The 0.6 mm drive rope of a haptic device ends at a lug, 6 mm thick and tapped M3, and this part sets the rope's tension there. The rope comes through the lug along the thread's axis and runs on through a coil spring, 6 mm outside and 4 mm inside, which must stand straight on this part and pushes it toward the lug with 63 N. Students adjust it by hand and lock it with a 2.4 mm thick M3 nut on the spring's side of the lug; at least 6 mm of rope must be taken up as it settles, and 20 are needed each year.

The rope and the thread share one axis, so the screw is hollow. Backing it out of the lug squeezes the spring and tightens the rope. A 1.3 mm hole runs right through, opened to 1.5 mm for the first 10 mm from the head; both mouths are chamfered so they do not cut the rope.

The head is 6 mm across, like the spring, 2.5 mm thick and knurled for fingers. A 3.7 mm pilot, 1.5 mm high, centres the spring in its 4 mm inside. The M3 shank is 16 mm long: 3 mm for the lock nut's place, 6 mm in the lug, and 7 mm of take-up with the lug's thread still full.

Around the bore, the thread's root keeps about 2.7 mm², so 63 N gives 23 MPa. The lock nut loads it far more: tightened to 0.2 N m, it pulls with about 330 N, which gives 120 MPa, or near 150 with the twist, and 303 yields at about 200. A hard pull on the spanner, 1 N m, would tear the screw, so students must tighten the nut to no more than 0.2 N m. I turn it from 303 stainless, which cuts cleanly at this size and does not rust against the rope.

CAD program (CadQuery, mm):

```python
"""Tension screw. Hollow M3 screw with a knurled head: backing it out of the lug squeezes the rope's spring, and a nut locks it."""

import math
import cadquery as cq

LEAD_IN = 0.3
SPRING_D = 6
SPRING_PILOT_D = 3.7
SPRING_PILOT = 1.5
TENSION_SHANK = 16
TENSION_HEAD = 2.5
TENSION_BORE = 1.5
TENSION_BORE_DEPTH = 10
ROPE_HOLE = 1.3


def drilled(d, depth):
    """The room of a blind hole along -z with its drill point."""
    r = d / 2
    return (
        cq.Workplane("XZ")
        .polyline([(0, 0), (r, 0), (r, -depth), (0, -depth - r * math.tan(math.radians(31)))])
        .close()
        .revolve(360, (0, 0, 0), (0, 1, 0))
    )


top = TENSION_HEAD + SPRING_PILOT
screw = (
    cq.Workplane("XY")
    .circle(SPRING_D / 2)
    .extrude(TENSION_HEAD)
    .faces(">Z")
    .workplane()
    .circle(SPRING_PILOT_D / 2)
    .extrude(SPRING_PILOT)
    .faces(">Z")
    .edges()
    .chamfer(LEAD_IN)
    .faces("<Z")
    .workplane()
    .circle(3 / 2)
    .extrude(TENSION_SHANK)
    .faces("<Z")
    .edges()
    .chamfer(LEAD_IN)
    .faces("<Z")
    .workplane()
    .hole(ROPE_HOLE)
    .cut(drilled(TENSION_BORE, TENSION_BORE_DEPTH).translate((0, 0, top)))
)
screw = (
    screw.faces("<Z or >Z")
    .edges("%CIRCLE")
    .filter(lambda e: e.radius() < TENSION_BORE / 2 + 0.01)
    .chamfer(LEAD_IN)
)

result = screw
```
